This cap gives the left shoulder armour of a toy robot its accent colour and is fitted from above after the torso's front and rear are together. Take the shoulder screw as datum, a 2.3 mm screw running front to back: around it the torso leaves a slot 7.6 mm wide, 1.5 mm thick at the screw and opening upward by 0.6° a side, clear to 3.8 mm below; a 2.6 mm upright hole through the hollow armour's 1.4 mm wall lies 15 mm outboard, with clear space under it down to 12.2 mm above the screw; the armour's rounded top is 17.8 mm above it. A raised rim on the armour limits the cap below, through points 7.5 mm out at screw height, 17.6 mm out and 4.6 mm up, and 24.8 mm out and 14.7 mm up. A child may lift the toy by the cap, about 4 N, and 200,000 are needed a year.

Colour is the cap's whole purpose, so it is moulded in red ABS rather than painted: fingers rub this spot.

It is a 1.25 mm shell that follows the armour with 0.15 mm of air, and its outboard edge runs just above the rim. A tab, 6.1 mm wide and 1.5 mm thick at the screw, drops into the slot and has a 2.5 mm eye for the screw. Tightening that screw clamps it between the torso's halves, so the cap needs no screw of its own. The tab thins downward by 0.6° a side, which suits both the slot and the mould. It ends 0.8 mm short of the slot's clear depth, so the shell sits down first.

One screw would let the cap turn. A 2.4 mm peg, 15 mm outboard, enters the upright hole and stops that. The 4 N lift is small: the tab beside the eye has about 5.3 mm² of section, so it sees under 1 MPa. A facet on top stands 0.4 mm proud.

The model, in CadQuery:

```python
"""Left shoulder cap. X points outboard, Y up and Z to the front; the shoulder screw runs along Z at X 39, Y 164.6.
The seam, where the torso's halves meet, is the plane XY."""

import math
import cadquery as cq

UP = 1
DOWN = -1

LEAN = 1.5
PIN_DRAFT = 0.6
FINE = 0.05
PLAY = 0.1
TRIM = 1.3
PEG = 2.4
PEG_LONG = 4
CLEAR = 2.5
# upright ribs: (x, from y, to y, above, below)
PAD = [(24, 145, 171.5, 10.5, 10.5), (29, 144.2, 175, 13.3, 13.3), (35, 143.6, 178.4, 16, 16), (42, 143.3, 181, 19, 19), (48, 143, 182.4, 20, 20.6), (57, 143, 182.2, 17, 20), (63, 145, 179.3, 13, 17), (67.3, 149, 173.5, 8.5, 12.5), (69.6, 153, 166, 4, 6.5)]
PAD_FULL = (0.6, 0.58)  # 0.55 is a quarter ellipse, 0.9 nearly square (start and end of a rib)
CAP_EDGE = [(34.8, 167.8), (44.2, 167.6), (45.8, 165.6), (56, 170.2), (63.2, 180.3), (63.5, 200), (33.9, 200)]
CAP_FACET = [(35.8, 13.8), (44, 18.3), (51, 16.8), (56.8, 7)]  # the facet's front half, from above
CAP_PEG_X, CAP_SCREW, CAP_TAB, CAP_TAB_THICK = 54, (39, 164.6), (35.7, 42.3, 161.6, 185), 1.5


def slope(angle):
    return math.tan(math.radians(angle))


def course(ribs):
    """Ribs at fine, even steps on curves that never overshoot the given ones."""
    pairs = list(zip(ribs, ribs[1:]))
    steps = [max(math.dist((p[0], p[1]), (q[0], q[1])), math.dist((p[0], p[2]), (q[0], q[2])), abs(p[3] - q[3]), abs(p[4] - q[4])) for p, q in pairs]
    rates = [[(v - u) / h for u, v in zip(p, q)] for (p, q), h in zip(pairs, steps)]
    slopes = [rates[0]]
    for p, q in zip(rates, rates[1:]):
        slopes.append([2 * u * v / (u + v) if u * v > 0 else 0 for u, v in zip(p, q)])
    slopes.append(rates[-1])
    fine = []
    for k, h in enumerate(steps):
        count = round(h / FINE)
        for t in (n / count for n in range(count)):
            fine.append([
                (1 + 2 * t) * (1 - t) ** 2 * a + t * (1 - t) ** 2 * h * p + t * t * (3 - 2 * t) * b + t * t * (t - 1) * h * q
                for a, b, p, q in zip(ribs[k], ribs[k + 1], slopes[k], slopes[k + 1])
            ])
    return [*fine, ribs[-1]]


def rolled(grow, rail):
    """Where a ball of that radius stops, outside a rail of (outward, aside) points."""
    return max(out + math.sqrt(max(grow ** 2 - aside ** 2, 0)) for out, aside in rail if abs(aside) <= grow + 0.0001)


def whole(ribs, full, grow):
    """Both halves of a form in one, grown all round. Its sections are closer toward its ends."""
    fine, reach, count = course(ribs), round(12 * grow / FINE), 21
    sections = []
    for place in (-math.cos(math.pi * n / (count - 1)) for n in range(count)):
        k = round((len(fine) - 1) * (place + 1) / 2)
        near = fine[max(k - reach, 0):k + reach + 1]
        middle = fine[k][0]
        x = middle + grow * place ** 5
        feet = (
            -rolled(grow, [(-rib[1], rib[0] - middle) for rib in near]),
            rolled(grow, [(rib[2], rib[0] - middle) for rib in near]),
        )
        crest = (feet[0] + feet[1]) / 2
        edges = []
        for side, column in ((UP, 3), (DOWN, 4)):
            high = rolled(grow, [(rib[column], rib[0] - middle) for rib in near])
            for foot, fullness in zip(feet, full):
                half, rise = crest - foot, fullness * high
                poles = [
                    (foot, 0),
                    (foot + math.copysign(slope(LEAN) * rise, half), rise),
                    (crest - half * fullness, high),
                    (crest, high),
                ]
                edges.append(cq.Edge.makeBezier([cq.Vector(x, y, side * z) for y, z in poles]))
        sections.append(cq.Wire.assembleEdges(edges))
    return cq.Workplane(obj=cq.Solid.makeLoft(sections))


def cap_peg(d):
    start = PAD[3][2] - PEG_LONG - d + PEG
    end = PAD[3][2] + 4
    return (
        cq.Workplane("XZ", origin=(CAP_PEG_X, start, 0))
        .circle(d / 2)
        .extrude(start - end)
        .rotate((CAP_PEG_X, 0, 0), (CAP_PEG_X, 1, 0), 37)
    )


def tab_half(y):
    """Half the thickness of a shoulder cap's tab, which tapers downward."""
    return CAP_TAB_THICK / 2 + slope(PIN_DRAFT) * (y - CAP_SCREW[1])


def tab_eye():
    long = 40 + CAP_TAB_THICK
    return cq.Workplane(obj=cq.Solid.makeCone(
        CLEAR / 2, CLEAR / 2 + long * slope(PIN_DRAFT), long,
        cq.Vector(*CAP_SCREW, -CAP_TAB_THICK), cq.Vector(0, 0, 1),
    ))


def make_left_shoulder_cap():
    """Its tab is clamped between the torso's halves by the shoulder screw, and a peg keeps it from turning."""
    x0, x1, y0, y1 = CAP_TAB
    tab = (
        cq.Workplane("XZ", origin=((x0 + x1) / 2, y0, 0))
        .rect(x1 - x0 - 2 * 0.3, 2 * tab_half(y0))
        .workplane(offset=y0 - y1)
        .rect(x1 - x0, 2 * tab_half(y1))
        .loft(ruled=True)
    )
    facet = (
        cq.Workplane("XZ", origin=(0, CAP_EDGE[0][1] + 2, 0))
        .polyline(CAP_FACET + [(x, -z - 0.8) for x, z in CAP_FACET[::-1]])
        .close()
        .extrude(-20)
    )
    edge = cq.Workplane("XY", origin=(0, 0, -30)).polyline(CAP_EDGE).close().extrude(76)
    return (
        facet.intersect(whole(PAD, PAD_FULL, TRIM + 0.5))
        .union(whole(PAD, PAD_FULL, TRIM + PLAY).intersect(edge))
        .cut(whole(PAD, PAD_FULL, 1.5 * PLAY).cut(cap_peg(PEG)))
        .union(tab.intersect(whole(PAD, PAD_FULL, TRIM / 2)))
        .cut(tab_eye())
    )


result = make_left_shoulder_cap()
```
